This is one half of the housing of a hand-held pipette controller, split on its middle plane; it closes on the other half and locates the works. Positions are in mm, x forward from the grip's middle and z up from the bench. A motor 24.4 across and 12.3 long lies along x from x = 0, at z = 16. Two triggers 14.1 across, with 9 mm valve tubes behind them, leave the front at x = 21, z = 70 and 91.8, tilted up 10°. A cell 17 x 38 starts at x = -2, z = 127 and rises forward at 17°. The nose connector, with a 24.2 waist, is centred at x = 69.3, z = 133.8 on an axis 17° off vertical, and brings 0.4 Nm of twist, shared by both halves. A label 37.5 x 14 sits at x = -10.3, z = 108, sunk 1.25 so that a clip-on stand can grip there. The valve tubes share a block 15 x 36.5, whose cover ends 34.1 behind the lower trigger's point, along the tilt. Two switches 5.8 thick, each with two holes 6.5 apart, have these centred at x = 11.7, z = 47 and x = 9.2, z = 111.1. A pump 20 x 22 sits over the motor at x = -5, z = 32.6; its frame must be backed so that its crank stays clear of the charging socket, at x = -11.8 in the foot. A control panel with a face 25 x 45 closes the tail, from x = -43.2, z = 91.4 upward, leaning forward 31° off vertical. A cap 37.1 x 24 fills the foot up to z = 3.5, with a 1.7 screw into each half at x = -4.2, 9.1 from the split. A cone 34 across screws on to the nose connector, and its rim goes round a 28.4 neck on the housing. The half may be 20 mm deep. It is wiped with ethanol; 10,000 a year.

Polycarbonate, injection moulded and drawn square to the split, gives a stiff 2 mm shell with the locating ribs in one piece. Trigger holes are half-circles open at the split, 14.6 mm across, so each trigger has 0.25 mm of play all round and the mould needs no side core there.

Ribs are 1.2 mm thick at their free edge and widen with 0.6° of draft. They cradle the cell, motor and valves. One rib keys the nose connector: 0.4 Nm shared by two ribs at 13.5 mm radius is about 15 N on each.

A 0.9 mm tongue and three 2.4 mm pegs line up the halves. Two screw posts have pilots 11 mm deep from the split, tapering to 1.65 mm, so no screw shows on this side. The nose screw's hole slants by 17° and can't be drawn with the mould, so it is drilled afterwards. The foot cap's screw hole, 1.35 mm across, stands upright and so lies across the draw too: the mould needs a pin that slides in from below to form it. Nine shallow grooves, 0.4 mm deep, give the hand a hold.

CAD program (build123d, mm):

```python
"""Right shell."""

import functools
import math
from build123d import *

WIDTH, WALL, LAND, EDGE_R, DRAFT = 30, 2, 1, 1.5, 0.6
FOOT_Z, FOOT_BACK, FOOT_FRONT, GRIP_BACK, GRIP_FRONT = 1.1, -21.7, 21.4, -19.8, 21
FRONT_R, BACK_R, THROAT_R, WEB_R = 14, 11, 23, 13
NOSE_X, NOSE_Z, RISE = 69.3, 133.8, 17
TOP, BELLY, HEAD_D, FLARE, STEP, STEP_R = 25.5, -4.8, 34, 33, 20, 2.5  # about the cone's seat
TAIL_X, TAIL_Z, TAIL_DROP, PANEL_LEAN = -44.5, 89.3, 9, 31
GROOVES, GROOVE_Z, GROOVE_PITCH, GROOVE_W, GROOVE_L, GROOVE_DEEP = 9, 70.3, 7.15, 4.2, 14, 0.4
BADGE_X = -10.3
BADGE_Z = 108
BADGE_L = 37.5
BADGE_W = 14
RECESS = 1.5
RIB, LIP, PLAY = 1.2, 1, 0.1
SHELL_SCREWS = (-10.5, 7.5)
PEGS = [(14, 33.5), (-12, 24), (39.5, 143)]
PEG_D = 2.4
PEG_L = 2.5
CAP_INSET = 3
CAP_H = 3.5
CAP_SCREW_X = -4.2
CAP_SCREW_Y = 9.1
LUG_W = 3.9
LUG_TOP = 8.3
CELL_D, CELL_L, CELL_X, CELL_Z = 17, 38, -70, 14.5
OVERLAY = [(12.5, 2.5, 9.5), (12.5, 37, 24), (6.5, 47.5, 8)]  # corners of one side, with their radii
PANEL_LIP, PANEL_FLANGE, PANEL_STEP, PANEL_BACK = 2.3, 1.2, 1.55, 2.65
OVERLAY_T = 0.125
TILT = 10
TRIGGER_Z = 70
TRIGGER_PITCH = 21.8
TRIGGER_D = 14.1
COLLAR_Z = -6.5
RAIL_Y, RAIL_UP = 8, 2.5  # the rails lie above the axis, so a trigger goes in one way up only
TUBE_D = 9
BLOCK_BACK = -31.6
BLOCK_T = 3.5
BLOCK_W = 15
COVER_T = 2.5
SWITCH_Y = 21.05
SWITCH_Z = (-13.2, -8.3)
SWITCH_T = 5.8
SWITCH_PINS = 6.5
VALVE_PITCH, VALVE_LEAD = TRIGGER_PITCH * math.cos(math.radians(TILT)), TRIGGER_PITCH * math.sin(math.radians(TILT))
PUMP_X = -5
MOTOR_Z = 16
MOTOR_X = 5
MOTOR_DROP = 16.6
MOTOR_D = 24.4
MOTOR_L = 12.3
PUMP_L = 20
DECK_T = 4
MOUNT_T = 2
PUMP_STOP_X, PUMP_STOP_Y, PUMP_STOP_Z = MOTOR_X - MOUNT_T - 0.75, 7.5, (-8, -3)  # z from the motor's axis
NECK_D = 28.4
NECK_L = 2
NOSE_FLANGE_Z, NOSE_SCREW_Y, NOSE_LUG_TOP = WALL + 0.25, 8, 9  # the connector ties the halves at the head
SMALL_PILOT = 1.35
NOSE = Location((NOSE_X, 0, NOSE_Z), (0, -RISE, 0))
BADGE = Location((BADGE_X, 0, BADGE_Z), (0, -RISE, 0))
FACE = Location(Plane((TAIL_X, 0, TAIL_Z), x_dir=(0, -1, 0), z_dir=Vector(-1, 0, 0).rotate(Axis.Y, PANEL_LEAN)))
LOWER = Location(Plane((GRIP_FRONT, 0, TRIGGER_Z), x_dir=(0, 1, 0), z_dir=Vector(1, 0, 0).rotate(Axis.Y, -TILT)))
AXES = [Location(), Pos(0, VALVE_PITCH, VALVE_LEAD)]
VALVES = [LOWER * axis for axis in AXES]
SWITCHES = [valve * Location(Plane((0, side * SWITCH_Y, z), x_dir=(0, 0, -1), z_dir=(-side, 0, 0)))
            for valve, side, z in zip(VALVES, (-1, 1), SWITCH_Z)]
PUMP = Pos(PUMP_X, 0, MOTOR_Z + MOTOR_DROP)
MOTOR = PUMP * Location(Plane((MOTOR_X, 0, -MOTOR_DROP), x_dir=(0, 1, 0), z_dir=(-1, 0, 0)))
CELL = NOSE * Location((CELL_X, 0, CELL_Z), (0, 90, 0))
NOSE_SCREWS = [(0, side * NOSE_SCREW_Y, NOSE_FLANGE_Z) for side in (-1, 1)]
UP, DOWN = (Align.CENTER, Align.CENTER, Align.MIN), (Align.CENTER, Align.CENTER, Align.MAX)


def at(frame, x=0, y=0, z=0):
    return (frame * Pos(x, y, z)).position


def turned(*profile):
    """A solid about Z through (radius, z) points."""
    with BuildPart() as part:
        with BuildSketch(Plane.XZ):
            Polygon(*profile, align=None)
        revolve(axis=Axis.Z)
    return part.part


def rounded(corners):
    """An outline through (x, y, radius) corners."""
    with BuildSketch() as outline:
        Polygon(*[corner[:2] for corner in corners], align=None)
        for x, y, radius in corners:
            fillet(outline.vertices().sort_by_distance((x, y))[0], radius)
    return outline.sketch


def plate(outline, z0, z1, taper=0):
    """The outline from z0 to z1, narrowing toward z1."""
    with BuildPart() as part:
        with BuildSketch(Plane.XY.offset(z0)):
            add(outline)
        extrude(amount=abs(z1 - z0), dir=(0, 0, math.copysign(1, z1 - z0)), taper=taper)
    return part.part


def inset(outline, by):
    with BuildSketch() as smaller:
        add(outline)
        offset(amount=-by)
    return smaller.sketch


OVERLAY_CORNERS = OVERLAY + [(-x, y, r) for x, y, r in OVERLAY[::-1]]
PANEL_OUTLINE = rounded(OVERLAY_CORNERS)
FOOT_OUTLINE = rounded([(FOOT_BACK, -WIDTH / 2, BACK_R), (FOOT_FRONT, -WIDTH / 2, FRONT_R),
                        (FOOT_FRONT, WIDTH / 2, FRONT_R), (FOOT_BACK, WIDTH / 2, BACK_R)])


def barrel_section(x, half, deep, t):
    """Half the barrel's section, t inside its skin: round above, an ellipse of that depth below."""
    radius, low, high = half - LAND - t, BELLY + deep, TOP - half + LAND
    with BuildSketch(Plane.YZ.offset(x)) as section:
        with BuildLine():
            Polyline((LAND, BELLY + t), (0, BELLY + t), (0, TOP - t), (LAND, TOP - t))
            RadiusArc((LAND, TOP - t), (half - t, high), radius)
            Line((half - t, high), (half - t, low))
            EllipticalCenterArc((LAND, low), radius, deep - t, start_angle=270, arc_size=90)
        make_face()
    return section.sketch.face()


@functools.cache
def body(t=0):
    """The +y half of the housing as a solid, t inside its skin."""
    rise, drop = math.tan(math.radians(RISE)), math.tan(math.radians(TAIL_DROP))
    belly, crown, back = at(NOSE, z=BELLY), at(NOSE, z=TOP), at(NOSE, x=-130, z=TOP)
    throat = (GRIP_FRONT, belly.Z - (belly.X - GRIP_FRONT) * rise)
    web = (GRIP_BACK, TAIL_Z - (GRIP_BACK - TAIL_X) * drop)
    with BuildPart() as seat:  # with the step behind the cone
        Box(50, 2 * WIDTH, 10, align=(Align.MIN, Align.CENTER, Align.MAX))
        fillet(seat.edges().filter_by(Axis.Y).sort_by_distance((0, 0, 0))[0], STEP_R + t)
    with BuildPart() as part:
        with BuildSketch(Plane.XZ) as side:
            Polygon((FOOT_BACK, -1), (FOOT_FRONT, -1), throat, (belly.X, belly.Z), (crown.X, crown.Z), (back.X, back.Z),
                    (back.X, TAIL_Z + (TAIL_X - back.X) * drop), web, align=None)
            fillet(side.vertices().sort_by_distance(throat)[0], THROAT_R)
            fillet(side.vertices().sort_by_distance(web)[0], WEB_R)
            offset(amount=-t, kind=Kind.INTERSECTION)
        extrude(amount=t - WIDTH / 2)
        draft(part.faces().sort_by_distance((GRIP_BACK, WIDTH / 4, TRIGGER_Z / 2))[0], Plane.XZ, -DRAFT)
        for point, radius in (((GRIP_BACK, 0, TRIGGER_Z), BACK_R), ((GRIP_FRONT, 0, TRIGGER_Z), FRONT_R), (at(NOSE, x=-60, z=TOP), FRONT_R)):
            fillet(part.edges().group_by(Axis.Y)[-1].sort_by(lambda edge: edge.distance_to(point))[0], radius - t)
        ends = [Plane(Location((0, 0, FOOT_Z + t), (DRAFT, 0, 0))), -Plane(FACE * Location((0, 0, -t), (0, -DRAFT, 0)))]
        for end in ends:
            split(bisect_by=end)
        if not t:
            fillet([edge for end in ends for edge in part.faces().filter_by(end).edges() if edge.center().Y > PLAY], EDGE_R)
        with Locations(NOSE * Pos(-FLARE, 0, 0)):
            Box(60, 2 * WIDTH, 2 * WIDTH, align=(Align.MIN, Align.CENTER, Align.CENTER), mode=Mode.SUBTRACT)
        ease = [(k / 6, (1 - math.cos(math.pi * k / 6)) / 2) for k in range(7)]
        sections = [barrel_section(FLARE * (k - 1), (WIDTH + (HEAD_D - WIDTH) * e) / 2, FRONT_R - (FRONT_R + BELLY) * e, t) for k, e in ease]
        add(NOSE * Solid.make_loft([section.outer_wire() for section in sections]))
        add(NOSE * Solid.revolve(sections[-1], 90, -Axis.Z))
        add(NOSE * Location((-STEP - t, 0, t), (DRAFT, 0, -DRAFT)) * seat.part, mode=Mode.SUBTRACT)
    return part.part


@functools.cache
def shell_skin():
    """The +y half with its grip grooves, badge recess and neck, still solid."""
    with BuildPart() as grooves:
        with BuildSketch(Plane.XZ):
            for z in (GROOVE_Z - k * GROOVE_PITCH for k in range(GROOVES)):
                with Locations((FOOT_BACK + (GRIP_BACK - FOOT_BACK) * z / TAIL_Z, z)):
                    SlotOverall(2 * GROOVE_L, GROOVE_W)
        extrude(amount=-WIDTH)
        add(body(GROOVE_DEEP), mode=Mode.SUBTRACT)
    with BuildPart() as skin:
        add(body())
        add(grooves.part, mode=Mode.SUBTRACT)
        with BuildSketch(Plane.XZ.offset(RECESS - WIDTH / 2)):
            with Locations((BADGE_X, BADGE_Z)):
                SlotOverall(BADGE_L + 1, BADGE_W + 1, rotation=RISE)
        extrude(amount=-WALL, mode=Mode.SUBTRACT)
        with Locations(NOSE * Pos(0, 0, -NECK_L)):  # the cone's rim goes round this neck
            Cylinder(NECK_D / 2, NECK_L + 1, 180, align=(Align.CENTER, Align.MIN, Align.MIN))
    return skin.part


def rib(a, b, top=0, thick=RIB):
    """A rib from a to b that stands on the wall of the +y half and ends at y = top."""
    high = HEAD_D / 2 - top
    grow = 2 * high * math.tan(math.radians(DRAFT))
    with BuildPart() as part:
        with BuildSketch(Plane((a + b) / 2 + Vector(0, HEAD_D / 2, 0), x_dir=b - a, z_dir=(0, -1, 0))):
            Rectangle((b - a).length + grow, thick + grow)
        extrude(amount=high, taper=DRAFT)
    return part.part


def post(point, d, top=0, root=HEAD_D / 2):
    """A round post along y, d across at y = top and wider toward y = root."""
    high = root - top
    return Location((point.X, top, point.Z), (-90, 0, 0)) * turned((0, 0), (d / 2, 0), (d / 2 + abs(high) * math.tan(math.radians(DRAFT)), high), (0, high))


def groove(flange):
    """The room for a flat flange, which opens toward the parting."""
    with BuildPart() as room:
        add(flange)
        draft(room.faces().sort_by(SortBy.AREA)[-2:], Plane.XZ.offset(-flange.bounding_box().max.Y), -DRAFT)
    return room.part


def lip(t, y0, y1, margin):
    """The strip of the rim between t and the inside, which stops short of the openings."""
    with BuildPart() as strip:
        rim = body(t).faces().sort_by(Axis.Y)[0] - body(WALL + margin - 1).faces().sort_by(Axis.Y)[0]
        extrude(Pos(0, y0, 0) * rim, y1 - y0, dir=(0, 1, 0))
        for place, size in ((Location(), (60, 9, 10)), (FACE, (9, 130, 8)), (NOSE, (48, 9, 8)), *((valve, (9, 20, 16)) for valve in VALVES)):
            with Locations(place):
                Box(*(side + 1 - margin for side in size), mode=Mode.SUBTRACT)
    return strip.part


SCREW_POINTS = [at(BADGE, x) for x in SHELL_SCREWS]
PEG_POINTS = [Vector(x, 0, z) for x, z in PEGS]
PIN_POINTS = [[at(switch, side * SWITCH_PINS / 2) for side in (-1, 1)] for switch in SWITCHES]


def cap_pilot():
    return Pos(CAP_SCREW_X, CAP_SCREW_Y, LUG_TOP + 0.2) * Cylinder(SMALL_PILOT / 2, 30, align=DOWN)


def flange_top():
    """(radius, z) of the nose connector's flange, from its rim inward."""
    return (NECK_D / 2 + PLAY, NOSE_FLANGE_Z + 1.5), (3, NOSE_FLANGE_Z + 2.1)


def half_shell(*own):
    """The +y half with the ribs that both halves have, and its own."""
    cover_back = BLOCK_BACK - COVER_T
    with BuildPart() as inside:
        for valve in VALVES:
            add(rib(at(valve, y=RAIL_UP, z=-16), at(valve, y=RAIL_UP), RAIL_Y + PLAY))  # a rail keeps the trigger from turning, and its cam on the switch
            add(rib(at(valve, y=-6, z=-16), at(valve, y=6, z=-16), 1.5))  # cradles the valve
        for y in (0, VALVE_PITCH):
            add(rib(at(LOWER, y=y, z=cover_back - (4 if y else 7)), at(LOWER, y=y, z=BLOCK_BACK + BLOCK_T + 2.2), 5.5))
        add(rib(at(PUMP, PUMP_L / 2 + 0.9, z=-MOTOR_DROP - 11.5), at(PUMP, PUMP_L / 2 + 0.9, z=5), 5.5))
        add(rib(at(PUMP, -PUMP_L / 2 - 0.85, z=-DECK_T), at(PUMP, -PUMP_L / 2 - 0.85, z=5), 6.5))
        add(rib(*[at(PUMP, PUMP_STOP_X, z=z - MOTOR_DROP) for z in PUMP_STOP_Z], PUMP_STOP_Y))  # backs the frame's foot, so the crank stays clear of the socket
        for z, behind in (-0.9, -4), (CELL_L + 0.9, 3):
            add([rib(at(CELL, -12, 0, z), at(CELL, 2, 0, z), 5), rib(at(CELL, 0, 0, z), at(CELL, 0, 0, z + behind), 5.5)])
        add(rib(Vector(CAP_SCREW_X, 0, CAP_H - 0.7), Vector(CAP_SCREW_X, 0, LUG_TOP), CAP_SCREW_Y - LUG_W / 2, LUG_W))
        add(rib(at(NOSE, z=NOSE_FLANGE_Z + 1.6), at(NOSE, z=NOSE_LUG_TOP), NOSE_SCREW_Y - LUG_W / 2, LUG_W))
        add(NOSE * turned((3, 0), (NECK_D / 2 + PLAY, 0), *flange_top()), mode=Mode.SUBTRACT)
        add(cap_pilot(), mode=Mode.SUBTRACT)
        with BuildSketch(Plane.XZ.offset(0.5 - WIDTH / 2)):  # the wall steps in behind the badge
            with Locations((BADGE_X, BADGE_Z)):
                SlotOverall(BADGE_L + 6, BADGE_W + 6, rotation=RISE)
        extrude(amount=RECESS + 1, taper=30)
        add(rib(at(NOSE, z=1), at(NOSE, z=6), NECK_D / 2 - 1.4))  # keys the nose connector
        for a, b in PIN_POINTS:
            add(rib(a, b, SWITCH_T / 2 + PLAY))
        add(own)
        add(FACE * Rot(0, -DRAFT, 0) * plate(inset(PANEL_OUTLINE, -4), -1.5, -PANEL_BACK - 1.2))
        with Locations(CELL):
            Cylinder(CELL_D / 2 + PLAY, CELL_L, align=UP, mode=Mode.SUBTRACT)
        with Locations(MOTOR):
            Cylinder(MOTOR_D / 2 + PLAY, MOTOR_L, align=DOWN, mode=Mode.SUBTRACT)
        with Locations(*[valve * Pos(0, 0, -16) for valve in VALVES]):
            Cylinder(TUBE_D / 2 + PLAY, 4, mode=Mode.SUBTRACT)
        add(LOWER * plate(inset(block_outline(), -PLAY), cover_back - PLAY, BLOCK_BACK + BLOCK_T + PLAY), mode=Mode.SUBTRACT)
        add(body(WALL - 0.5), mode=Mode.INTERSECT)
    with BuildPart() as shell:
        add(shell_skin())
        add(body(WALL), mode=Mode.SUBTRACT)
        add(inside.part)
        with Locations(*VALVES):
            Cylinder(TRIGGER_D / 2 + 0.25, -2 * COLLAR_Z, mode=Mode.SUBTRACT)
        with Locations(NOSE):
            Cylinder(NECK_D / 2 - WALL, 6, mode=Mode.SUBTRACT)
        for by, depth in (-PLAY, OVERLAY_T), (PANEL_LIP - PLAY, 5):
            add(FACE * Rot(0, -DRAFT, 0) * plate(inset(PANEL_OUTLINE, by), 1, -depth), mode=Mode.SUBTRACT)
        add(groove(FACE * plate(inset(PANEL_OUTLINE, PANEL_FLANGE - PLAY), 0.05 - PANEL_STEP, -PANEL_BACK - 0.05)), mode=Mode.SUBTRACT)
        add(groove(plate(inset(FOOT_OUTLINE, CAP_INSET - PLAY), 0, CAP_H + PLAY)), mode=Mode.SUBTRACT)
    return shell.part


def right_blank():
    cradles = [rib(at(CELL, -12, 0, z), at(CELL, 9.7, 0, z), 2) for z in (6, CELL_L - 6)]
    pins = [post(point, 1.85) for pair in PIN_POINTS for point in pair]
    pegs = [post(point, PEG_D + 0.4) for point in PEG_POINTS]
    with BuildPart() as shell:
        add(half_shell(*cradles, *pins, *pegs, *[post(point, 4.6) for point in SCREW_POINTS]))
        add(lip(LIP + PLAY, -LIP, 0, 1))
        with Locations(*[Location(point, (90, 0, 0)) for point in PEG_POINTS]):
            add(turned((0, 0), (PEG_D / 2, 0), (PEG_D / 2, PEG_L - 0.5), (PEG_D / 2 - 0.3, PEG_L), (0, PEG_L)))
        add([post(point, 1.65, 11, 0) for point in SCREW_POINTS], mode=Mode.SUBTRACT)
        mirror(about=Plane.XZ, mode=Mode.REPLACE)
    return shell.part


def block_outline():
    with BuildSketch() as outline:
        with Locations((0, VALVE_PITCH / 2)):
            SlotCenterToCenter(VALVE_PITCH, BLOCK_W, rotation=90)
    return outline.sketch


blank = right_blank()
screw = NOSE_SCREWS[0]

with BuildPart() as shell:
    add(blank)
    with Locations(NOSE * Pos(screw)):
        Cylinder(SMALL_PILOT / 2, NOSE_LUG_TOP, align=UP, mode=Mode.SUBTRACT)

result = shell.part
```
